A 48 g battery is strapped up against the flat underside of a small quadcopter's deck. Hard hooks of the frame stand 2.4 mm out of that underside, and the battery's soft wrapping must never touch them. They stand in two pairs, near the nose and the tail, 10 to 12 mm each side of the centreline.

Design one pad to be used at four places between deck and battery. The tightest place is a strip 6.3 mm long fore and aft and 15 mm wide, between two strap slots, a round opening and two screw heads. In the worst landing the four pads together carry 70 N. They should also stop the battery from sliding under its strap. They see dust, wet grass and sun, and the owner will replace them when they wear out. We use 24,000 a year.

Rubber gives both the cushion and the grip, and EPDM stands sun and wet. I cut the pad from 3 mm self-adhesive sheet on a steel-rule die: a flat piece needs no mould, and a new one goes on by hand.

The 3 mm thickness holds the battery 0.6 mm clear of the hooks. At 12 x 4.4 mm the pad fits the tightest strip with room for placing it by eye. Four pads have about 204 mm² in all, so 70 N is 0.34 MPa. With rubber of about 3 MPa stiffness that squeezes them 0.34 mm, which leaves roughly a quarter of a millimetre. This holds only if the load is shared. About 31 N on one end pad, less than half of the 70 N, squeezes it by the whole 0.6 mm, and the battery meets the hooks. A landing on one side tips it toward them too, since the pads end 6 mm from the centreline. So the pads alone don't protect the wrapping. I therefore ask the battery's designer for a 1 mm glass-epoxy sheet over the whole of its upper face, held by double-sided tape, so that all four hooks can meet only the sheet. Until the battery has it, the pads must not be used. The hooks span 24 x 56 mm and the battery is strapped on by eye, so a smaller sheet could leave a hook facing the wrapping. On a face of 30 x 60 mm the sheet adds about 3 g. The worst landing then puts about 74 N on the pads, which squeezes them 0.36 mm when they share it, still less than the 0.6 mm. The sheet belongs to the battery, so the model below holds only the pad. Landings on one end and on one side need a test with the sheet on. The pads will then grip the sheet instead of the wrapping, so the test should also show whether it slides on them when wet.

The corners have a 1.5 mm radius, since square ones would start to peel first.

CAD program (build123d, mm):

```python
"""Battery pad."""

from build123d import *

BELLY = 3  # the battery pads, which keep the pack clear of the side plates' hooks while they share the load; for other landings the pack needs a stiff sheet on it
BATTERY_PAD = (12, 4.4)
BATTERY_PAD_R = 1.5

with BuildPart() as pad:
    with BuildSketch():
        RectangleRounded(*BATTERY_PAD, BATTERY_PAD_R)
    extrude(amount=BELLY)

result = pad.part
```
